A spraying drone stands on four leaning legs. This piece joins one leg to the flat plate under the hub.

- Datum: the point where the leg's axis meets the plate's underside. The leg leans 21 degrees from upright, foot outwards.
- Leg: laminate tube, 25 mm outside, 2 mm wall, drilled to suit; it must be replaceable.
- Plate: 3 mm laminate, drilled to suit, reached from above during assembly.
- The piece passes a cover opening of 38 mm (along the lean) x 34 mm, 5 to 7 mm below the plate, with a soft seal round it.
- Hard landing: 300 N upwards at the foot, 647 mm down the axis.
- In flight the leg pulls down with 100 N.
- Spray and rinsing water.
- 1,200 a year.

On a hard landing the foot is 232 mm outside the joint, so bending governs and not the 300 N itself.

A round body of 32 mm passes the cover's opening and gives the seal a smooth surface. I turn it from 6061-T6 bar, bore it, and mill the top at 21 degrees so that it lies flat under the plate. Anodising protects it.

Three M4 screws enter that face on a 9 mm radius, with two on the inner side, where the landing tries to open the joint. About the outer edge each of these takes some 300 x 215 / 46 = 1.4 kN. Their holes are 11 mm deep.

The leg sits 36 mm deep in a bore of 25.16 mm, a sliding fit, with 3.4 mm of wall round it. Two M3 screws, one from each side and 14 mm above the mouth, hold it against the pull and let it be changed.

CAD program (CadQuery, mm):

```python
"""Leg socket."""

import math
import cadquery as cq

LEAD_IN = 0.5
LEG_LEAN = 21
LEG_D = 25
SOCKET_D, SOCKET_L, SOCKET_BORE, SOCKET_DRILL, SOCKET_PIN, SOCKET_TAP = 32, 58, 36, 22, 14, 11
SOCKET_SCREWS = [(9 * math.cos(math.radians(a)), 9 * math.sin(math.radians(a))) for a in (0, 120, 240)]


def socket_top():
    """The socket's mitred face, which lies under the bottom plate."""
    lean = math.radians(LEG_LEAN)
    return cq.Plane(
        origin=(0, 0, 0),
        xDir=(math.cos(lean), 0, -math.sin(lean)),
        normal=(math.sin(lean), 0, math.cos(lean)),
    )


def socket_profile():
    """The bore from its floor to the mouth, and the outside's chamfer."""
    r, bore = SOCKET_D / 2, LEG_D / 2 + 0.08
    return [(bore, SOCKET_BORE - SOCKET_L), (bore, LEAD_IN - SOCKET_L), (bore + LEAD_IN, -SOCKET_L)], [(r - 1, -SOCKET_L), (r, 1 - SOCKET_L)]


inside, outside = socket_profile()
socket = (
    cq.Workplane("XZ")
    .polyline([(0, SOCKET_BORE - SOCKET_L + 4), (SOCKET_DRILL / 2, SOCKET_BORE - SOCKET_L), *inside, *outside, (SOCKET_D / 2, 10), (0, 10)])
    .close()
    .revolve(360, (0, 0), (0, 1))
)
socket = socket.cut(cq.Workplane(socket_top()).rect(3 * SOCKET_D, 3 * SOCKET_D).extrude(SOCKET_D))
socket = socket.cut(cq.Workplane(socket_top()).pushPoints(SOCKET_SCREWS).circle(2).extrude(-SOCKET_TAP))  # M4
socket = socket.cut(cq.Workplane("XZ").center(0, SOCKET_PIN - SOCKET_L).circle(3 / 2).extrude(SOCKET_D, both=True))  # M3

result = socket
```
